- Function: carry one roller beside the upper end of a scissor arm; the roller runs in a channel under the lift table's deck.
- Datum: the arm's outer face.
- Arm: S355, 15 mm thick, with a 20 mm reamed hole. A cross tube is welded over the hole on the inner side.
- Roller: 35 mm long, with an 18 mm lined bush and a 26 mm hub. It sits from 49 to 84 mm out from the datum, needs 1 mm of play at each end, and must come off for service.
- The channel's web is 93 mm from the datum.
- Load: up to 2.45 kN across the axle, 75 mm out, when the rated load stands on the rear half of the raised deck.
- The roller turns slowly, to and fro, in dust.
- Yearly need: 3,000.

The roller stands far from the arm, so bending decides the shape. At the arm, 2,450 N x 75 mm = 184 Nm. An 18 mm bar would see about 320 MPa there, close to the yield of S355. A 28 mm shoulder brings it to 85 MPa. Where the shoulder ends, at 48 mm, the 17.9 mm journal sees 2,450 x 27 / 563 = 117 MPa.

The axle is turned from S355 bar, which welds well to the arm. A 19.9 mm spigot, 14 mm long, locates it in the reamed hole, and a weld runs round the shoulder on the outer face.

The shoulder stops the roller on one side and an E-clip on the other, with 1 mm of play at each. The journal ends 90 mm out, 3 mm short of the web, with a taper that leads it into the bush. It is powder coated with the frame, and the journal is masked.

CAD program (CadQuery, mm):

```python
"""Top axle. Put in from outside the arm, and welded round its shoulder."""

from math import radians, tan
import cadquery as cq

ARM_T = 15
INNER_Y, OUTER_Y = 108, 149  # inside faces of the arms
PIN_D = 17.9
PIN_TAIL = 6
PIN_LEAD = (2, 0.6)  # length and depth of the taper that leads a pin through its bush
AXLE_D = 19.9
TOP_AXLE_D = 28
CLIP_D, CLIP_W, END_PLAY = 12, 1.35, 1  # groove for an E-clip DIN 6799 12
CENTRE_HOLE = 3
ROLLER_L = 35
PROP_T = 6
PROP_Y = OUTER_Y + ARM_T + END_PLAY
ROLLER_Y = PROP_Y + PROP_T + END_PLAY
TOP_GRIP = ROLLER_Y + ROLLER_L - INNER_Y - ARM_T


def axle(grip, *shoulders):
    """A roller's axle: its shoulders (diameter, from, to), then the journal and the groove for an E-clip."""
    end = grip + PIN_TAIL
    clip_z = grip + END_PLAY
    length, depth = PIN_LEAD

    profile = [(0, shoulders[0][1])]
    for d, z0, z1 in shoulders:
        profile += [(d / 2, z0), (d / 2, z1)]
    profile += [
        (PIN_D / 2, shoulders[-1][2]),
        # groove
        (PIN_D / 2, clip_z),
        (CLIP_D / 2, clip_z),
        (CLIP_D / 2, clip_z + CLIP_W),
        (PIN_D / 2, clip_z + CLIP_W),
        # lead-in
        (PIN_D / 2, end - length),
        (PIN_D / 2 - depth, end),
        # centre hole
        (CENTRE_HOLE * tan(radians(30)), end),
        (0, end - CENTRE_HOLE),
    ]
    return cq.Workplane("XZ").polyline(profile).close().revolve(360, (0, 0), (0, 1))


result = axle(TOP_GRIP, (AXLE_D, END_PLAY - ARM_T, 0), (TOP_AXLE_D, 0, TOP_GRIP - ROLLER_L - END_PLAY))
```
